- Closes the output end of an arm joint: it holds the bearing's outer ring in and keeps sand out. Three joints, 3 a year.
- Datum: the next link's flat face, z 0; the joint lies below.
- The housing is 82 mm across, its end at z -8.2. On a 69 mm circle it has eight M4 threads, the first at 22.5°, and 5 mm pin holes at 0° and 180°.
- The link is screwed to the housing at 22.5°, 157.5°, 202.5° and 337.5°, and pinned at both pin holes. The other threads are free.
- The bearing's outer ring, 60 mm across and 43 mm inside, ends at z -6.
- The shaft has a 40 mm sealing land from z -4 to -1. The seal is 40 x 47 x 4 mm.
- Loads: 107 N·m of torque between housing and link, 45 N·m of tilt.

The ring must press on the bearing, not on the housing. I make it 8 mm thick, with a recess 60 mm wide and 2 mm deep underneath. It meets the bearing first and stays 0.2 mm off the housing. Sand would get in through that gap, so it is filled with liquid gasket when the ring is fitted.

The seal goes in from below, into a 47 mm pocket, and a lip with a 41 mm bore stops it from coming out. The link needs a flat face, so the screw holes are counterbored 4 mm and an M4 head ends flush.

The pins pass right through. At 107 N·m each carries 107 / 0.069 = 1,550 N. Even if the ring bore all of it, 8 × 5 mm of contact gives 39 MPa, which 6061 takes easily. All the diameters are turned. Counterbores and holes follow, and at the wrist joints the pin holes are reamed together with the neighbouring parts.

CAD program (FreeCAD, mm):

```python
"""Medium seal ring."""

import FreeCAD as App
import Part
from FreeCAD import Vector
from math import cos, radians, sin

D = 82
NOSE_PCD = 69
SCREW = 4
BEARING = (35, 60, 10)  # RB3510
SEAL = (40, 47, 4)
DOWEL_D = 5
SEAL_RING_T = 8
BEARING_TOP = -6
SEAL_AT = -5.5
CLEAR = {3: 3.4, 4: 4.5, 5: 5.5, 6: 6.6}  # ISO 273
HEAD = {3: 5.5, 4: 7, 5: 8.5, 6: 10}
UP = Vector(0, 0, 1)


def polar(r, angle):
    return r * cos(radians(angle)), r * sin(radians(angle))


def circle(pcd, count, start=0):
    return [polar(pcd / 2, start + 360 * k / count) for k in range(count)]


def turned(profile):
    """A body of revolution about z through (diameter, z) points; a third number is a chamfer."""
    points = []
    for before, p, after in zip(profile[-1:] + profile[:-1], profile, profile[1:] + profile[:1]):
        here = Vector(p[0] / 2, 0, p[1])
        if len(p) > 2:
            for q in (before, after):
                way = (Vector(q[0] / 2, 0, q[1]) - here).normalize()
                points.append(here + way * p[2])
        else:
            points.append(here)
    face = Part.Face(Part.makePolygon(points + points[:1]))
    return face.revolve(Vector(0, 0, 0), UP, 360)


def holes(body, places, d, depth):
    return body.cut([Part.makeCylinder(d / 2, depth, Vector(x, y, -depth), UP) for x, y in places])


NOSE_HOLES = circle(NOSE_PCD, 8, 22.5)
DOWELS = circle(NOSE_PCD, 2)  # they take a medium drive's torque to its link

shaft, seal, wide = SEAL
seat = BEARING[1]

ring = turned([
    (seat, -SEAL_RING_T, 0.3),
    (D, -SEAL_RING_T, 0.5),
    (D, 0, 0.5),
    (shaft + 1, 0),
    (shaft + 1, SEAL_AT + wide),
    (seal, SEAL_AT + wide),
    (seal, BEARING_TOP, 0.3),
    (seat, BEARING_TOP),
])
ring = holes(ring, NOSE_HOLES, CLEAR[SCREW], SEAL_RING_T)
ring = holes(ring, NOSE_HOLES, HEAD[SCREW] + 0.5, SCREW)
ring = holes(ring, DOWELS, DOWEL_D, SEAL_RING_T)

result = ring
Part.show(result)
```
